This propeller lifts a freestyle drone with 15 N at 30,000 rpm, turning anticlockwise seen from above; the motor gives 0.2 N m at most. It sits on a flat ring of 9 to 11.6 mm diameter round an M5 shaft that stands 14.5 mm above it, under a flanged nut 11.6 mm across and 6.2 mm high. The next propeller's axis is 140 mm away, and the body's edge is 69.8 mm from this one's. Pilots hit branches and concrete, and would rather straighten a blade than find it shattered. They use many, so the price must be low. Each craft takes two of this hand, 3,000 a year.

At 139.6 mm across, the tips would touch the body. I use 129 mm, which keeps 5 mm to it. Three blades share the thrust, 5 N each. At 15 N the air passes the disc at about 22 m/s. Three quarters of the way out a blade moves at 152 m/s, so the air meets it at 8 degrees. I set the blade there at 16.5, a pitch of 3.5 inches, which leaves about 8 for lift.

Nylon bends where a brittle plastic would break, and it fills thin edges, so the propeller is moulded in PA6. The sections are cambered aerofoils with a round nose and a 0.4 mm trailing edge. They thin from 2.3 mm near the hub to 0.7 at the tip. I estimate 26 MPa at full thrust, to be tested.

The hub is 12.4 mm across, so it covers both seat and nut flange, and 6.5 mm high. Its bore is 5.1 mm at the seat and opens upward with the draft.

The part in CadQuery (millimetres):

```python
"""Propeller CCW."""

import cadquery as cq

DRAFT = 0.6
HUB_D, HUB_H, PROP_BORE, BLADES, TRAILING_EDGE, CAMBER = 12.4, 6.5, 5.1, 3, 0.4, 0.025
BLADE = [(3.6, 3.6, 5.4, -3.6, 0.9, 3.8), (8, 5.2, 6, -5.4, 1, 2.3), (13, 6.6, 6.7, -7.5, 1.1, 1.8), (19, 7.2, 7, -8.2, 1.5, 1.65), (27, 7.1, 6.8, -7.7, 1.5, 1.5),
         (37, 6.1, 6, -6.3, 1.7, 1.3), (48, 4.8, 4.9, -5, 2, 1.1), (57, 3.1, 4.1, -4.7, 2.2, 0.9), (62, 1.5, 3.7, -4.9, 2.3, 0.8), (64.4, -1, 3.3, -5, 2.4, 0.7)]
AEROFOIL = [(0, 0, 0), (1 / 2, 2, 1.1), (5 / 6, 2 / 3, 1.35), (1, 0, 0.9), (1, 0, 0)]


def blade_line(row, poles, lift=0):
    """A curve from trailing edge to nose: lift is +1 on the back, 0 on the camber line, -1 on the face."""
    x, y1, z1, y0, z0, thick = row
    half = lambda t, full: (TRAILING_EDGE * (1 - t) + (thick - TRAILING_EDGE / 3) * full) / 2
    return cq.Edge.makeBezier([cq.Vector(x, y0 + (y1 - y0) * t, z0 + (z1 - z0) * t + CAMBER * (y1 - y0) * rise + lift * half(t, full)) for t, rise, full in poles])


def blade_section(row):
    back, face = blade_line(row, AEROFOIL, 1), blade_line(row, AEROFOIL, -1)
    return cq.Wire.assembleEdges([back, face, cq.Edge.makeLine(face.startPoint(), back.startPoint())])


def make_ccw_propeller():
    blade = cq.Workplane(obj=cq.Solid.makeLoft([blade_section(row) for row in BLADE]))
    propeller = cq.Workplane("XY").circle(HUB_D / 2).extrude(HUB_H, taper=DRAFT)
    for i in range(BLADES):
        propeller = propeller.union(blade.rotate((0, 0, 0), (0, 0, 1), i * 360 / BLADES))
    bore = cq.Workplane("XY").circle(PROP_BORE / 2).extrude(HUB_H, taper=-DRAFT)
    above_hub = cq.Workplane("XY", origin=(0, 0, HUB_H)).circle(HUB_D / 2).extrude(HUB_H)
    return propeller.cut(bore).cut(above_hub)


result = make_ccw_propeller()
```
